Design the sheet for a servo motor's stator: 116 sheets form a pack 58 mm long, held within 0.25 mm. Radii are from the shaft axis, angles from a slot's centre line.

- Rotor: ten poles, 35 mm across, up to 5000 rpm. Gap flux density is about 0.9 T. Keep at least 0.4 mm running gap.
- Twelve teeth, each with 66 turns of 0.6 mm wire, laid by a needle 1.7 mm thick. Film 0.25 mm thick lines the slots.
- An aluminium frame, bored 74 mm, is shrunk on and must still grip at 95 °C.
- End insulators locate with four 1.9 mm pegs at radius 34.3 mm, at 45°, 135°, 225° and 315°.
- The pack must leave the press in one piece and be clockable from outside.
- 2.32 million sheets a year.

Ten poles at 5000 rpm make 417 Hz, so thin electrical steel is needed: M400-50A, 0.5 mm. Over two million sheets a year justify a progressive die. An error of only 1% in the sheet's thickness makes 0.58 mm over 116 sheets, so the die must gauge the thickness and add or leave out a sheet where needed. That holds the pack's length within half a sheet, 0.25 mm.

The 36 mm bore leaves a 0.5 mm gap. A slot pitch there is 9.4 mm, so 0.9 T in the gap becomes about 1.6 T in a 5.4 mm tooth. The yoke is 3.4 mm behind the middle of each slot and carries half that flux, at about 1.25 T. Slot mouths of 2.4 mm still pass the 1.7 mm needle once the film is in.

The outside is 74.09 mm. Aluminium outgrows steel by 0.06 mm up to 95 °C, so 0.03 mm of grip remains.

A half-sheared peg on each tooth, 1.5 mm wide and 0.25 mm high, presses into the next sheet and makes the pack. With pegs on every sheet, each pack would also lock to the one before it in the die. So the first sheet of each pack has 1.5 mm holes right through in place of its pegs, and these still take the second sheet's pegs. The die pierces them with punches that act on that sheet only. The program builds the other 115 sheets' form, and the first sheet when FIRST_OF_PACK is True. Four 2 mm holes take the insulator pegs, and four edge notches clock the pack.

CAD program (CadQuery, mm):

```python
"""Stator lamination. A half-sheared peg on each tooth is pressed into the pit of the next sheet in the die, so that the stack leaves it as one pack."""

import math
import cadquery as cq

SLOTS = 12
LAYER_T = 0.5
STATOR_D = 74
STATOR_BORE = 36
SHRINK_FIT = 0.09
TOOTH_W = 5.4
SHOE_R = 19.7
SHOE_TIP = 0.7
YOKE_R = 32.5
SLOT_MOUTH = 2.4
INTERLOCK_R, INTERLOCK_D, INTERLOCK_H = 28, 1.5, 0.25
FIRST_OF_PACK = False  # True builds the first sheet of each pack: holes in place of pegs keep it off the pack before
PEG_R = 34.3
PEG_D = 2
NOTCH_D = 1.6
SLOT_ANGLE = 360 / SLOTS


def polar(radius, angle):
    return radius * math.cos(math.radians(angle)), radius * math.sin(math.radians(angle))


def rotated(x, y, angle):
    return polar(math.hypot(x, y), math.degrees(math.atan2(y, x)) + angle)


TOOTH_ANGLES = [(k + 0.5) * SLOT_ANGLE for k in range(SLOTS)]
INTERLOCKS = [polar(INTERLOCK_R, a) for a in TOOTH_ANGLES]
PEG_HOLES, NOTCHES = [polar(PEG_R, a) for a in TOOTH_ANGLES[1::3]], [polar(STATOR_D / 2, a) for a in TOOTH_ANGLES[::3]]


def mirrored(half):
    """An outline from its half on one side of x."""
    return [*half, *[(x, -y) for x, y in half[::-1] if y]]


SLOT_WALL = mirrored([(STATOR_BORE / 2 + SHOE_TIP, SLOT_MOUTH / 2), *[rotated(r, -TOOTH_W / 2, SLOT_ANGLE / 2) for r in (SHOE_R, YOKE_R)],
                      (YOKE_R / math.cos(math.radians(SLOT_ANGLE / 2)), 0)])
SLOT_CORNERS = [(STATOR_BORE / 2 - 1, SLOT_MOUTH / 2), *SLOT_WALL, (STATOR_BORE / 2 - 1, -SLOT_MOUTH / 2)]
LAMINATION_D = STATOR_D + SHRINK_FIT

lamination = cq.Workplane("XY").circle(LAMINATION_D / 2).circle(STATOR_BORE / 2).extrude(LAYER_T)

slot = cq.Workplane("XY").polyline(SLOT_CORNERS).close().extrude(LAYER_T)  # without the radii of the punches
for k in range(SLOTS):
    lamination = lamination.cut(slot.rotate((0, 0, 0), (0, 0, 1), k * SLOT_ANGLE))

peg_holes = cq.Workplane("XY").pushPoints(PEG_HOLES).circle(PEG_D / 2).extrude(LAYER_T)
notches = cq.Workplane("XY").pushPoints(NOTCHES).circle(NOTCH_D / 2).extrude(LAYER_T)
lamination = lamination.cut(peg_holes).cut(notches)

if not FIRST_OF_PACK:
    pegs = cq.Workplane("XY", origin=(0, 0, LAYER_T)).pushPoints(INTERLOCKS).circle(INTERLOCK_D / 2).extrude(INTERLOCK_H)
    lamination = lamination.union(pegs)
pits = cq.Workplane("XY").pushPoints(INTERLOCKS).circle(INTERLOCK_D / 2).extrude(LAYER_T if FIRST_OF_PACK else INTERLOCK_H)

result = lamination.cut(pits)
```
